Two of these blades, hinged on a motor's bell, make a rotor that turns clockwise seen from above.

- Hinge: 5.2 mm from the shaft, on a screw with a 2.8 mm shoulder, 4.3 mm high, under a head 4.1 mm across and 0.9 mm high. The blade swings freely, with 0.2 mm of end play, and the head should lie nearly flush with its top.
- Lift: 0.36 N per rotor in hover at 7,300 rpm, for no more than 4 mN m.
- Top speed: 10,500 rpm.
- Room: the nearest fixed body is 61 mm from the shaft.
- It will strike furniture and grass, and should survive.
- 800,000 a year.

Moulded PA6 takes knocks that would crack a stiffer plastic, and gives the twisted section at no extra cost. The gate is at the boss.

The tip is 53 mm from the hinge, 58 mm from the shaft, which uses the room and keeps about 3 mm clear. Over that disc, 0.36 N needs air drawn down at about 3.7 m/s. The inflow angle is then some 15° at 18 mm radius and 5° at the tip, so pitch falls from 19° to 9° and leaves about 4 to 6° of attack. The chord peaks at 13.8 mm, and thickness falls from 1.4 to 0.8 mm.

At top speed about 0.5 g at 30 mm radius pulls 0.0005 × 0.03 × 1,100² = 18 N. The root just outside the boss, some 4.5 mm², sees 4 MPa.

The boss is 5.05 mm high with a 3 mm bore. A recess of 4.35 mm starts 4.1 mm up and sinks the screw's head.

The model, in build123d:

```python
"""Blade CW."""

import math
from bisect import bisect
from build123d import *

DRAFT = 0.7
BOSS_D, BOSS_NECK, BOSS_H, BLADE_LIFT = 5.6, 5.3, 5.05, 0.1  # the blade has this play above and below
SHOULDER_D = 2.8
SHOULDER_H = 4.3
PIN_HEAD_D = 4.1
BLADE = [(2, 1.7, -1.7, 3.5, 6, 1.4), (6, 3.4, -3.8, 3.4, 17, 1.3), (13, 5.6, -6.4, 3.1, 19, 1.2), (23, 6.6, -7.2, 2.8, 16, 1.1), (34, 6, -6.4, 2.4, 13, 1), (44.5, 4.3, -4.7, 1.9, 11, 0.9), (53, 1.8, -3.1, 1.5, 9, 0.8)]
SIDES = (1, -1)


def tan(degrees):
    return math.tan(math.radians(degrees))


def post(at, d, z0, z1, draft=DRAFT, on=Plane.XY):
    """A round boss or hole of diameter d at z0, narrowing by the draft toward z1."""
    base, high = Plane(on.from_local_coords((at[0], at[1], z0)), on.x_dir, on.z_dir * math.copysign(1, z1 - z0)), abs(z1 - z0)
    return Solid.make_cone(d / 2, d / 2 - high * tan(draft), high, base) if draft else Solid.make_cylinder(d / 2, high, base)


def smooth(rows, count):
    """Rows at even steps, on curves that pass through the given ones and never overshoot them."""
    rates = [[(v - u) / (b[0] - a[0]) for u, v in zip(a, b)] for a, b in zip(rows, rows[1:])]
    slopes = [rates[0], *([2 * p * q / (p + q) if p * q > 0 else 0 for p, q in zip(a, b)] for a, b in zip(rates, rates[1:])), rates[-1]]
    out = []
    for i in range(count):
        s = rows[0][0] + (rows[-1][0] - rows[0][0]) * i / (count - 1)
        k = min(max(bisect([r[0] for r in rows], s) - 1, 0), len(rows) - 2)
        h = rows[k + 1][0] - rows[k][0]
        t = (s - rows[k][0]) / h
        out.append([(1 + 2 * t) * (1 - t) ** 2 * a + t * (1 - t) ** 2 * h * p + t * t * (3 - 2 * t) * b + t * t * (t - 1) * h * q for a, b, p, q in zip(rows[k], rows[k + 1], slopes[k], slopes[k + 1])])
    return out


def aerofoil(x, lead, trail, z, pitch, thick, hand):
    """The upper and the lower line of a cambered blade section, each from the leading to the trailing edge."""
    chord, lines = lead - trail, []
    for face in SIDES:
        lines.append([Vector(x, hand * (lead - chord * t), z + chord * ((0.5 - t) * tan(pitch) + 0.05 * (4 * t * (1 - t) - 0.6)) + face * (0.22 + (thick / 2 - 0.22) * full))
                      for t, full in ((0, 0), (0.12, 0.7), (0.35, 1), (0.7, 0.7), (1, 0))])
    return lines


def blade_wing(hand):
    sections = []
    for row in smooth(BLADE, 14):
        upper, lower = aerofoil(*row, hand)
        sections.append(Wire([Edge.make_spline(upper, parameters=[0, 0.12, 0.35, 0.7, 1]), Edge.make_line(upper[-1], lower[-1]),
                              Edge.make_spline(lower[::-1], parameters=[0, 0.3, 0.65, 0.88, 1]), Edge.make_line(lower[0], upper[0])]))
    return Solid.make_loft(sections)


hand = -1

with BuildPart() as part:
    add([post((0, 0), BOSS_D, BLADE[0][3], BOSS_H), post((0, 0), BOSS_NECK, BLADE[0][3], 0), blade_wing(hand)])
    add(post((0, 0), SHOULDER_D + 0.2, BOSS_H, 0, -0.5), mode=Mode.SUBTRACT)
    add(post((0, 0), PIN_HEAD_D + 0.25, SHOULDER_H - 2 * BLADE_LIFT, BOSS_H + 1, 0), mode=Mode.SUBTRACT)

result = part.part
```
